Older people with weak hands select the robot's mode with this knob, and slap it to stop the robot. It goes on the knurled shaft of a bought control, 10.07 mm across, which ends 17 mm above the glass panel when released. The shaft turns 90° in four detents at 0.2 N m, and goes 5 mm down at 30 N. Round it, the control's bezel is 26 mm across and stands 0.8 mm above the glass. A barcode reader's window begins 40 mm from the shaft's axis and must stay clear. Wet gloves and cleaning agents are normal. The knob must not work loose. We build 50 a year.

A weak hand needs a large rim and a flat face to hit. At 68 mm across, 0.2 N m takes only 0.2 / 0.034 = 6 N at the rim, and 6 mm stay free to the reader's window.

For 50 a year I turn it from polycarbonate rod, which is tough enough for slaps. It is 17 high, with a 6 mm radius round the top for the palm.

The 10 mm bore is pressed onto the 10.07 knurl and grips it over nearly 9 mm. Cleaning agents can crack polycarbonate under stress, so this fit needs a test. It ends 11 above the underside, so the shaft's end takes the slap, under 6 mm of solid top. That sets the underside 6 above the glass, and 1 mm is left when it is pushed. A relief 30 across and 1.5 deep then keeps 1.7 mm above the bezel, where a flat underside would leave only 0.2.

CAD program (build123d, mm):

```python
"""Knob. Its underside lies at z = 0, which is 6 above the glass when released; z points up."""

from build123d import *

KNOB_D = 68
KNOB_HEIGHT = 17
KNOB_EDGE = 6
KNOB_SHAFT = 10
KNOB_BORE = 11
KNOB_RELIEF = (30, 1.5)
LEAD_IN = 0.4


def section(*points):
    """Half the section of a round piece from (diameter, z), or (diameter, z, chamfer)."""
    flat, out = [Vector(p[0] / 2, p[1]) for p in points], []
    for k, p in enumerate(points):
        near = (flat[k - 1], flat[(k + 1) % len(flat)])
        out += [flat[k] + (q - flat[k]).normalized() * p[2] for q in near] if len(p) > 2 else [flat[k]]
    return Face(Wire.make_polygon([(p.X, 0, p.Y) for p in out]))


wide, deep = KNOB_RELIEF
with BuildPart() as knob:
    revolve(section((0, KNOB_HEIGHT), (0, KNOB_BORE), (KNOB_SHAFT, KNOB_BORE), (KNOB_SHAFT, deep, LEAD_IN), (wide, deep), (wide, 0), (KNOB_D, 0, 1), (KNOB_D, KNOB_HEIGHT)), Axis.Z)
    fillet(knob.edges().group_by(Axis.Z)[-1].filter_by(GeomType.CIRCLE), KNOB_EDGE)

result = knob.part
```
